A laboratory robot's lid opens upward on rear hinges. This is its front wall, through which staff watch the needles.

Datum: the lid's top surface, at the outer face of the top sheet's front flange, in the middle of the width; lid shut.
- The top sheet is aluminium, 880 mm wide, with a down-turned front flange. End plates, 2 mm thick, close both sides within that width.
- Covers below stand 41 mm forward; line up within 2 mm.
- Left of x = -70 mm, a housing's top lies 330 mm down. A 6 mm foam strip between must be squeezed to about 4 mm.
- Right of that, covers lie 367 mm down. One slides out forwards, so leave 5 to 10 mm.
- Clear view at least 700 x 220 mm, through a flat 3 mm pane bonded behind.
- Lifted by hand and held by one strut: keep it light.
- 300 a year.

Weight and welding to the top sheet both point to aluminium. One 2 mm blank is laser cut, bent, welded in and powder coated.

It is 876 mm wide, which leaves room for both end plates. A 14 mm flange lies against the top sheet's flange for the weld. The sheet then runs 40 mm forward, turns down with a 25 mm inside radius, and ends 326 mm below the top, where it squeezes the foam to about 4 mm. A return along the lower edge stiffens it and gives the foam a seat.

On the right the covers are lower. There the return continues into a lip that drops another 34 mm and leaves 7 mm over the sliding cover.

The window is 760 x 256 mm. Strips of 58 mm at the sides and about 35 mm below keep the frame stiff and give the pane its bonding land.

CAD program (FreeCAD, mm):

```python
"""Lid front, with the lid shut.

The origin lies on the lid's hinge axis, in the middle of the width, with y to the rear and z up.
The brief's datum is at y = -607, z = 36.5.
"""

import FreeCAD as App
import Part
from FreeCAD import Vector

X = Vector(1, 0, 0)
HALF_W = 440
HINGE_LIFT = 4
LID_T, LID_H, LID_GAP, LID_DEPTH, FLAP_T, FLAP_H, FLAP_R = 2, 35, 1.5, 607, 40, 326, 25
LID_WINDOW_W = 760
LID_WINDOW_Z = (-254, 2)
LIP_X = -66
LIP_H = 34
LID_TOP = LID_GAP + LID_H


def about(width, middle=0):
    return middle - width / 2, middle + width / 2


def size(span):
    return abs(span[1] - span[0])


def block(xs, ys, zs, r):
    """A box between limits; r rounds its edges along y."""
    solid = Part.makeBox(size(xs), size(ys), size(zs), Vector(min(xs), min(ys), min(zs)))
    edges = [e for e in solid.Edges if abs(e.tangentAt(e.FirstParameter).y) > 0.9]
    return solid.makeFillet(r, edges)


def offset_path(x, corners, t):
    """Lines and arcs t to the left of a path of square corners (y, z, radius)."""
    points = [Vector(x, c[0], c[1]) for c in corners]
    ways = [(b - a).normalize() for a, b in zip(points, points[1:])]
    lefts = [X.cross(w) * t for w in ways]
    edges, start = [], points[0] + lefts[0]
    for k, corner in enumerate(corners[1:-1]):
        a, b, r = ways[k], ways[k + 1], corner[2]
        enter, leave = points[k + 1] - a * r + lefts[k], points[k + 1] + b * r + lefts[k + 1]
        centre = points[k + 1] + (b - a) * r
        middle = centre + (a - b).normalize() * (enter - centre).Length
        edges += [Part.LineSegment(start, enter).toShape(), Part.Arc(enter, middle, leave).toShape()]
        start = leave
    end = points[-1] + lefts[-1]
    return edges + [Part.LineSegment(start, end).toShape()]


def folded(span, corners, t):
    """Bent sheet that lies to the left of the corners (y, z), with an inside radius of t unless a third number gives it."""
    path = [corners[0]]
    for a, b, c in zip(corners, corners[1:], corners[2:]):
        turns_left = (b[0] - a[0]) * (c[1] - b[1]) > (b[1] - a[1]) * (c[0] - b[0])
        path.append((b[0], b[1], (b[2] if len(b) > 2 else t) + t * turns_left))
    path.append(corners[-1])
    near, far = offset_path(min(span), path, 0), offset_path(min(span), path, t)
    ends = [Part.LineSegment(near[k].Vertexes[k].Point, far[k].Vertexes[k].Point).toShape() for k in (0, -1)]
    wire = Part.Wire(near + [ends[1]] + far[::-1] + [ends[0]])
    return Part.Face(wire).extrude(X * size(span))


LID_Y, LID_IN = (-LID_DEPTH, -HINGE_LIFT), HALF_W - LID_T
FLAP_Y = -LID_DEPTH - FLAP_T
FLAP_LOW = LID_TOP - FLAP_H

outline = [(LID_Y[0], LID_TOP - 14), (LID_Y[0], LID_TOP), (FLAP_Y, LID_TOP, FLAP_R), (FLAP_Y, FLAP_LOW), (LID_Y[0] - 6, FLAP_LOW)]
part = folded((-LID_IN, LID_IN), outline, LID_T)
lip = folded((LIP_X, LID_IN), [(FLAP_Y + 10, FLAP_LOW), (LID_Y[0] - LID_T, FLAP_LOW), (LID_Y[0] - LID_T, FLAP_LOW - LIP_H)], LID_T)
part = part.fuse(lip).removeSplitter()
part = part.cut(block(about(LID_WINDOW_W), about(10, FLAP_Y), LID_WINDOW_Z, 4))

result = part
Part.show(result)
```
